A walking robot's foot needs a cover over its metal sole, the same one on left and right feet, 40,000 a year, for indoor use with frequent knocks. From the foot's middle and the floor, the sole is 60 mm wide and 97 long, with sides 76 long and ends narrowing to 26; its side flanges are 6 mm high, and two 2 mm tapping screws, 8 mm long, come up through seats 3.2 mm high, 39 mm ahead and behind. A servo stands through the cover, reaching 24 mm to the foot's outer side and 16 to the inner, and its moving bracket takes 52 mm fore and aft. The other foot's middle is 76 mm away.

Knocks and a faceted shape at this volume suggest moulded ABS. The main walls lean 5 degrees and the cover is open below, so it leaves a plain two-part mould with no slide.

It is 66 mm wide, which leaves 10 mm between the two feet, and 105 mm long. The deck is 17 mm high and slopes down at toe and heel, with a rounded block over the heel.

The servo sits off the middle, on opposite sides in the two feet. I centre the opening and make it 54 mm wide, so the side that reaches 24 mm has 3 mm to spare in either foot. Its 58 mm length clears the moving bracket.

Two bosses come down to the screw seats, with pilots deep enough to keep thick plastic out of the roof. Small ribs rest on the sole's flanges, so a knock from above goes into metal. Walls are 1.6 mm, but only 1.1 mm at the foot of the sunk panel in each side.

CAD program (CadQuery, mm):

```python
"""Foot cover. The origin is on the floor, 6 mm to the -x side of the foot's middle; the toe points to -y."""

import math
import cadquery as cq

T = 1  # the sole's sheet
PILOT = 1.6  # for 2 mm tapping screws
WALL = 1.6
FOOT_X = 6
SOLE_W = 60
SOLE_LIP = 6
TOE_W = 26
FOOT_W, FOOT_SIDE, FOOT_L, FOOT_Z, FOOT_TAPER = 66, 80, 105, (3.5, 17), 5
FOOT_OPENING, TOE_FROM, TOE_Z = (54, 58), 37, 8
FOOT_PANEL = (60, 6, 0.5)  # the sunk panel in each side: length, foot and depth
HEEL_W, HEEL_TO, HEEL_RISE, HEEL_R = 21, 46, 1, 4  # the block over the heel: width, end of its flat top, height above the deck and radius
FOOT_PILOTS = (10.5, 13)  # the toe's boss and the heel's are cored to the roof
FOOT_SCREW_Y = 39
FOOT_BOSS_D = 4.4
DIMPLE_H = 2.2


def toe_plan(width, side, length):
    """A foot's outline about its middle: pointed alike at toe and heel."""
    return [(s * x, s * y) for s in (1, -1) for x, y in ((width / 2, -side / 2), (width / 2, side / 2), (TOE_W / 2, length / 2), (-TOE_W / 2, length / 2))]


FOOT_SCREWS = [(FOOT_X, -FOOT_SCREW_Y), (FOOT_X, FOOT_SCREW_Y)]
DRAFT = math.tan(math.radians(1))


def post(seat, diameter, height):
    """A boss that is this wide at its seat and widens by its draft over height."""
    return cq.Solid.makeCone(diameter / 2, diameter / 2 + DRAFT * height, height, cq.Vector(*seat))


def widening_block(origin, width, length, height, angle):
    """A block that is this large at its foot and widens upwards on all four sides."""
    grow = 2 * height * math.tan(math.radians(angle))
    return (
        cq.Workplane("XY", origin=origin)
        .rect(width, length)
        .workplane(offset=height)
        .rect(width + grow, length + grow)
        .loft(ruled=True)
    )


def beyond(origin, normal, wall):
    """The space outside a sloping face, which lies this wall further in."""
    return cq.Workplane(cq.Plane(origin, (1, 0, 0), normal)).workplane(offset=-wall).rect(200, 200).extrude(50)


def heel_block(wall):
    """Runs back from the opening and rounds down to the heel's edge; with a wall, the room under it."""
    foot, top, start, end = TOE_Z - WALL, FOOT_Z[1] + HEEL_RISE, FOOT_OPENING[1] / 2, FOOT_L / 2 - WALL / 2
    return (
        cq.Workplane("XY", origin=(FOOT_X, (start + end) / 2, foot))
        .rect(HEEL_W - 2 * wall, end - start - 2 * wall)
        .extrude(top - wall - foot, taper=1)
        .cut(beyond((0, HEEL_TO, top), (0, top - TOE_Z, end - HEEL_TO), wall))
        .faces(">Z")
        .edges(">Y")
        .fillet(HEEL_R - wall)
    )


def foot_form(wall):
    """The foot cover's faceted body, or with a wall the room under it."""
    low, high = FOOT_Z
    slope = math.atan2(high - TOE_Z, FOOT_L / 2 - TOE_FROM)
    plan = cq.Workplane("XY", origin=(FOOT_X, 0, low)).polyline(toe_plan(FOOT_W, FOOT_SIDE, FOOT_L)).close()
    if wall:
        plan = plan.offset2D(-wall, "intersection")
    form = plan.extrude(high - low - wall, taper=FOOT_TAPER)
    for s in (-1, 1):
        form = form.cut(beyond((0, s * TOE_FROM, high), (0, s * math.sin(slope), math.cos(slope)), wall))
    if not wall:
        form = form.edges("not <Z").fillet(0.8)
        length, foot, depth = FOOT_PANEL
        side = FOOT_W / 2 - (foot - low) * math.tan(math.radians(FOOT_TAPER))
        for s in (-1, 1):
            form = form.cut(widening_block((FOOT_X + s * side, 0, foot), 2 * depth, length, high - foot, 1))
    return form.union(heel_block(wall))


def make_foot_cover():
    low, high = FOOT_Z
    seats = [(x, y, T + DIMPLE_H) for x, y in FOOT_SCREWS]

    # less two bosses, and ribs that rest on the sole's flanges
    room = foot_form(WALL)
    for seat in seats:
        room = room.cut(post(seat, FOOT_BOSS_D, high))
    for sx in (-1, 1):
        for sy in (-1, 1):
            origin = (FOOT_X + sx * SOLE_W / 2, sy * (FOOT_OPENING[1] + 6) / 2, SOLE_LIP)
            room = room.cut(widening_block(origin, 5, 1, high, 0.6))

    opening = (
        cq.Workplane("XY", origin=(FOOT_X, 0, high - WALL))
        .rect(*FOOT_OPENING)
        .extrude(WALL)
        .edges("|Z")
        .fillet(2)
    )
    cover = foot_form(0).cut(room).cut(opening)
    for seat in seats:
        cover = cover.union(cq.Workplane(obj=post(seat, FOOT_BOSS_D, low - T - DIMPLE_H)))
    for seat, depth in zip(seats, FOOT_PILOTS):
        cover = cover.cut(cq.Solid.makeCone(PILOT / 2, PILOT / 2 - 0.08, depth, cq.Vector(*seat)))
    return cover


result = make_foot_cover()
```
